- Closes the underside of a drone's motor pod and cools the speed controller inside.
- Datum: centre of the inner face; x points outward along the arm.
- Pod: 78 mm across, four M2.5 threads on radius 34.5, at 45° to x. A gasket lies between, with metal stops at the screws.
- Controller: board of 36 x 56 mm, 2 mm thick with its thermal pad, centred at x -4. M2.5 screws at y ±24.5.
- A polycarbonate lamp or nylon vent plug with an M8 thread enters from below at x 25.
- Heat: about 4 W in hover, in the propeller's downwash.
- Rain, up to 40 °C. 1,200 a year.

The board lies flat on the cover, so the cover itself is the heat sink. Milled from 6061 plate in one set-up, it has a flat inner face for the pad and all its relief on the outside.

The plate is only 1 mm thick, because the metal stops carry the clamping force. Five fins, 1.5 mm thick, 3.5 mm high and 32 mm long, stand under the board. They add 5 x 2 x 32 x 3.5 = 1,120 mm² to the disc's 4,780. The 7 mm pitch leaves 5.5 mm between them, wide enough for a stout cutter and for water to drain.

One millimetre holds no thread. So 6 mm bosses as high as the fins give the board's screws 4.5 mm of M2.5, and a 13 mm boss does the same for the M8 fitting. These holes go right through, and must be sealed. The board's steel screws take threadlocker. The M8 fitting must not, since threadlocker can crack polycarbonate and cures poorly on plastic; it takes neutral-cure silicone on its thread, kept off the vent's membrane.

CAD program (build123d, mm):

```python
"""Pod cover. The speed controller's heat sink. The origin is in its inner face."""

from collections import namedtuple
from build123d import *

POD_D = 78
COVER_SCREW_R = 34.5
COVER_T, FIN_H, FIN_W, FIN_PITCH = 1, 3.5, 1.5, 7
FIN_X, FIN_LEN, FIN_COUNT = -6, 40, 5
ESC_X = -4
ESC_SCREW_Y = 24.5
LAMP_X, LAMP_THREAD = 25, 8
PITCH = {2: 0.4, 2.5: 0.45, 3: 0.5, 4: 0.7, 8: 1.25}
UP, DOWN = (Align.CENTER, Align.CENTER, Align.MIN), (Align.CENTER, Align.CENTER, Align.MAX)
FLIP = Rot(180, 0, 0)
Bore = namedtuple("Bore", "place d depth tap flat sink reamed", defaults=(0, False, 0, False))


def around(r, angles, z=0):
    return [Rot(0, 0, a) * Pos(r, 0, z) for a in angles]


def bore(holes):
    for hole in holes:
        with Locations(hole.place):
            Cylinder(hole.d / 2, hole.tap or hole.depth, align=DOWN, mode=Mode.SUBTRACT)
            if 0 < hole.tap < hole.depth:
                Cylinder((hole.d - PITCH[hole.d]) / 2, hole.depth, align=DOWN, mode=Mode.SUBTRACT)
            if hole.sink:
                with Locations((0, 0, 1)):
                    Cone(0, hole.sink / 2 + 1, hole.sink / 2 + 1, align=DOWN, mode=Mode.SUBTRACT)


def disc(d, z0, z1, mode=Mode.ADD):
    with Locations((0, 0, z0)):
        Cylinder(d / 2, z1 - z0, align=UP, mode=mode)


DIAGONALS = (45, 135, 225, 315)
COVER_SCREWS = around(COVER_SCREW_R, DIAGONALS)
ESC_SCREWS = [(ESC_X, -ESC_SCREW_Y), (ESC_X, ESC_SCREW_Y)]
COVER_HOLES = [*[Bore(Pos(0, 0, -COVER_T) * p * FLIP, 2.9, COVER_T) for p in COVER_SCREWS],
               *[Bore(Pos(x, y, -COVER_T - FIN_H) * FLIP, 2.5, COVER_T + FIN_H, COVER_T + FIN_H) for x, y in ESC_SCREWS],
               Bore(Pos(LAMP_X, 0, -COVER_T - FIN_H) * FLIP, LAMP_THREAD, COVER_T + FIN_H, COVER_T + FIN_H)]

with BuildPart() as cover:
    disc(POD_D, -COVER_T, 0)
    with BuildSketch(Plane.XY.offset(-COVER_T)):
        with Locations((FIN_X, 0)):
            with GridLocations(FIN_PITCH, 0, FIN_COUNT, 1):
                SlotOverall(FIN_LEN - 8, FIN_W, rotation=90)
        with Locations(*ESC_SCREWS):
            Circle(3)
        with Locations((LAMP_X, 0)):
            Circle(6.5)
    extrude(amount=-FIN_H)
    bore(COVER_HOLES)

result = cover.part
```
